**Background:** Two busbars in a transformer lie in the grooves of an insulating block, one further back than the other. A front piece must clamp both with a single nut.

**Geometry** (mm; y forward from the lower bar's front face, z up from the stud's axis)

- Lower bar: 63.5 high, centred on z = −47.5, front at y = 0.
- Upper bar: 63.5 high, centred on z = 47.5, front at y = −28.6, in a groove 64 high that is open to the front.
- The block's front is at y = −1 and must not be touched, or the bars would be loose.
- An M12 stud ends at y = 44. Its nut and washers take 16.

**Duty**

- A short circuit pushes the lower bar forward with 0.9 kN.
- Insulate the bars, at up to 231 V, from the earthed stud and nut.
- Oil up to 100 °C.
- Two for each transformer, 600 a year.

One nut has to press on two faces 28.6 mm apart in depth. The cap is therefore a plate with a tongue. The plate's back meets the lower bar, and the tongue reaches back 28.6 mm from there, into the groove, to meet the upper one. Nothing touches the block, which stays 1 mm behind the plate, so all the nut's pull goes into the bars.

The tongue is 63 mm high in a 64 mm groove, so it enters freely.

The plate is 20 mm thick and 50 mm wide. When the lower bar pushes forward, the plate bends about the stud, 47.5 mm away, where the 13.5 mm hole leaves 36.5 mm of width: 900 × 47.5 / (36.5 × 20² / 6) = 18 MPa. With nut and washers it uses 36 mm of the stud's 44.

The nut's own pull bends the plate too, half of it at each bar. Tightened to 8 N m, the nut pulls with about 8 / (0.2 × 0.012) = 3300 N. Each bar then gets 1.7 kN, more than the 0.9 kN that pushes the lower one forward, and the plate 1670 × 47.5 / (36.5 × 20² / 6) = 33 MPa. Even if the push came wholly on top, that would make about 50 MPa. A usual M12 torque of 40 N m would give some 160 MPa and break the plate, so the assembly drawing must state 8 N m.

Laminated pressboard, which breaks at around 100 MPa, bears that and insulates. The cap is sawn from a batten, milled down on both sides of the tongue and drilled.

The model, in build123d:

```python
"""Bar cleat cap. It bears on the two bars alone.

Here y points backward, and the lower bar's front is at y = -254.05; x and z count from the stud's axis."""

from build123d import *

CLEARANCE = {4: 4.5, 5: 5.5, 6: 6.6, 8: 9, 10: 11, 12: 13.5, 16: 18, 20: 22}  # ISO 273, medium, but 18 instead of 17.5 for M16
LV_Y = -235
PALM_T = 19.05
BAR_W = 63.5
BAR_T = 9.525
BAR_HOLE = CLEARANCE[12]
LINK_Y, STAR_Y = LV_Y + PALM_T / 2, LV_Y - PALM_T / 2  # the upper bar's front and the lower bar's back
LINK_Z = 1105
STAR_Z = 1010
BRACE_W = 50
BRACE_LIP = 13
BRACE_CAP_T, BRACE_PLAY = 20, 0.5
BRACE_Z, BRACE_H = (LINK_Z + STAR_Z) / 2, LINK_Z - STAR_Z + BAR_W + 2 * BRACE_LIP
BRACE_FRONT = STAR_Y - BAR_T

with BuildPart() as part:
    with BuildSketch(Plane.XZ.offset(-BRACE_FRONT)):
        Rectangle(BRACE_W, BRACE_H)
        Circle(BAR_HOLE / 2, mode=Mode.SUBTRACT)
    extrude(amount=BRACE_CAP_T)
    with Locations((0, BRACE_FRONT, LINK_Z - BRACE_Z)):
        Box(BRACE_W, LINK_Y - BRACE_FRONT, BAR_W - BRACE_PLAY, align=(Align.CENTER, Align.MIN, Align.CENTER))

result = part.part
```
